The controller of a pipetting arm must know how far the arm has swung and where its range ends. One piece on the arm's pulley should serve both. Angles count from mid-swing.

- The pulley's hub is 43.5 mm across, with a flat 21 mm from the axis, in line with mid-swing. The piece rests on a 52 mm shoulder; a fixed housing lies 3 mm above that shoulder.
- Two optical forks, at 162.2° and 197.8°, span radii of 31.5 to 39.5 mm. Their gap reaches from 1.5 mm below the shoulder to 2.5 mm above it. Anything wider than 39.5 mm in radius hits them.
- Two fixed pins, 4 mm across, stand at radius 42.5 mm, at ±141.8°. The swing must end on them at ±135°.
- The drive can push with 1.5 N m against a pin.
- 200 a year.

Counting needs slots in the forks, and stopping needs a lug that reaches the pins. Both fit in one flat outline, so I laser-cut it from 1.5 mm stainless sheet and tumble the edges.

The disc has a radius of 38 mm, inside the forks' throat. Its slots are 1.6 mm wide at 7.5° pitch. The forks stand 35.6° apart, or 4.75 pitches; that quarter of a pitch tells which way the arm turns. One of the 48 slots is left out, at the lug.

The lug is 6 mm wide and reaches 45 mm. Half its width and half a pin make 5 mm, which at 42.5 mm radius is 6.8°: the swing ends at 135°, well before the lug could meet a fork. The push is 1.5 / 0.0425 = 35 N. The slots on both sides of the lug are 4.5 mm deep, so it stands on a tooth that is 7.2 mm wide at its root, 9 mm in from the pins' radius. There the push bends it with 35 × 9 / (1.5 × 7.2² / 6) = 24 MPa, and the sheet yields at some 200.

The bore has 0.1 mm of room for adhesive, and its flat sets the disc's angle on the hub, if it is held against the hub's flat while the adhesive cures. Left loose, the disc could shift by 0.1 mm, which leaves 0.2 mm at the flat, and turn 2° either way, and the ends of the swing with it.

The model, in CadQuery:

```python
"""Swing disc. Its lug meets a pin at each end of the swing; the arm finds home by turning slowly until the forks count no more."""

import cadquery as cq

SWING_DISC_R = 38
SWING_SLOTS = 48
SWING_FLAT = 21
STOP_R = 42.5
STOP_W = 6
GLUE_GAP = 0.1
DISC_T = 1.5


def code_disc(r, hub, hub_flat, teeth):
    """Slots to count; one is left out on the side where a flat clocks the disc on its pulley's hub."""
    return (
        cq.Workplane("XY")
        .circle(r)
        .circle(hub / 2 + GLUE_GAP)
        .extrude(DISC_T)
        .moveTo(hub_flat + GLUE_GAP + 1, 0)
        .rect(2, hub)
        .extrude(DISC_T)
        .polarArray(r, 360 / teeth, 360 / teeth, teeth - 1, fill=False)
        .rect(9, 1.6)
        .cutBlind(DISC_T)
    )


lug_x0, lug_x1 = SWING_DISC_R - 1, STOP_R + 2.5
lug = (
    cq.Workplane("XY")
    .moveTo((lug_x0 + lug_x1) / 2, 0)
    .rect(lug_x1 - lug_x0, STOP_W)
    .extrude(DISC_T)
)

disc = code_disc(SWING_DISC_R, 43.5, SWING_FLAT, SWING_SLOTS).union(lug)

result = disc
```
